- Two hooks on one shaft draw a centrifuge's lid onto its gasket and hold it while the rotor spins. A push on the lid must not turn them.
- Datum is the axis of the 14 mm steel shaft, to which the hook is fixed.
- The lid's striker hangs over the axis. Its bar is 5 mm thick front to back, with its top 34 mm up when shut and 2.8 mm higher before the gasket is squeezed. The window above the bar is 12 mm wide and 14 mm high.
- The front wall's outer face, 20 mm behind the axis, stops the hook when shut. A 28 mm wide notch, from 0.6 mm above the axis upward, lets it swing back 30° and stops it there.
- One hook takes a spring that pulls it shut from below the axis, the other a 1.5 mm release cord above it. The spring is 8 mm in diameter and runs to the front wall's inner face, 23 mm behind the axis and 26 mm below it.
- The gearmotor gives 3 N m. The load of a rotor burst is to be proven by test.
- 6,000 a year, in damp air.

The beak slides under load at every closing, so the hook is laser cut from 5 mm wear plate of 450 HB. It is preheated for welding, then zinc plated and baked, since hydrogen from plating can embrittle steel this hard.

- **Ramp:** the beak's underside falls from 37.5 to 34 mm from the axis. These 3.5 mm cover the 2.8 mm that the gasket needs.
- **Flat:** the ramp ends in about 4 mm of flat that lies on both sides of dead centre. The lid's pull then passes through the shaft and can't turn it.
- **Neck:** 12.5 mm wide and offset behind the bar. At the cord's hole, each kilonewton gives 1,000 / 44.5 + 1,000 × 10.75 / 127 ≈ 107 MPa.
- **Stops:** a heel meets the wall when shut. The straight back meets the notch at 30°, where the beak clears the striker by about 6.5 mm.
- **Eyes:** both hooks have 3.6 mm holes for cord and spring, so one shape serves left and right.
- **Spring:** the heel's corners lie 3 and 9 mm below the axis, which clears the spring by about 0.9 mm at 30°. A heel 3 mm lower would press about 1.8 mm into the spring's coils and chafe them at every opening.

The part in OpenSCAD (millimetres):

```openscad
// Hook, lying flat: the shaft's axis is z, x points back to the wall and y points up.

$fn = 96;

FRONT = -282;
LOCK_Y = FRONT - 20;
LOCK_Z = 256;
LOCK_D = 14;
HOOK_X = 140;
HOOK_T = 5;
HOOK_R = 34;
HOOK_BACK = 17;
SPRING_EYE = [HOOK_X, LOCK_Y - 8, LOCK_Z - 20];
CORD_EYE = [10.5, 33];
eps = 0.01;

heel = FRONT - LOCK_Y;
u = SPRING_EYE[1] - LOCK_Y;
v = SPRING_EYE[2] - LOCK_Z;

// corners (x, y, radius)
tail = [[u - 5, v - 5, 4.9], [u + 5, v - 5, 4.9], [u + 5, -12, 3], [heel, -9, 2], [heel, -3, 2], [HOOK_BACK, -2, 2]];
beak = [[HOOK_BACK, HOOK_R + 10, 12], [-11, HOOK_R + 10, 3], [-11, HOOK_R + 2.5, 1.5], [-2.5, HOOK_R, 4], [4.5, HOOK_R, 2]];

function xy(p) = [p[0], p[1]];
function unit(w) = w / norm(w);

// Points of the arc of radius r that rounds corner p between its neighbours a and b.
function arc(a, p, b, r) =
    let (
        to_a = unit(a - p),
        to_b = unit(b - p),
        half = acos(to_a * to_b) / 2,
        centre = p + unit(to_a + to_b) * r / sin(half),
        first = p + to_a * r / tan(half) - centre,
        start = atan2(first[1], first[0]),
        turn = to_a[0] * to_b[1] - to_a[1] * to_b[0] < 0 ? 1 : -1,
        sweep = turn * (180 - 2 * half),
        steps = max(2, ceil($fn * abs(sweep) / 360))
    )
    [for (i = [0 : steps]) centre + r * [cos(start + sweep * i / steps), sin(start + sweep * i / steps)]];

// A face through corners (x, y, radius).
module outline(points) {
    n = len(points);
    polygon([
        for (i = [0 : n - 1])
            each arc(xy(points[(i + n - 1) % n]), xy(points[i]), xy(points[(i + 1) % n]), points[i][2])
    ]);
}

module hole(r) {
    cylinder(h = HOOK_T + 2 * eps, r = r, center = true);
}

module hook() {
    difference() {
        linear_extrude(HOOK_T, center = true)
            outline(concat(tail, beak, [[4.5, 12, 3], [-12, 12, 11]]));
        hole(LOCK_D / 2 + 0.1);
        // eyes for the release cord and the spring
        for (eye = [CORD_EYE, [u, v]])
            translate(eye) hole(1.8);
    }
}

hook();
```
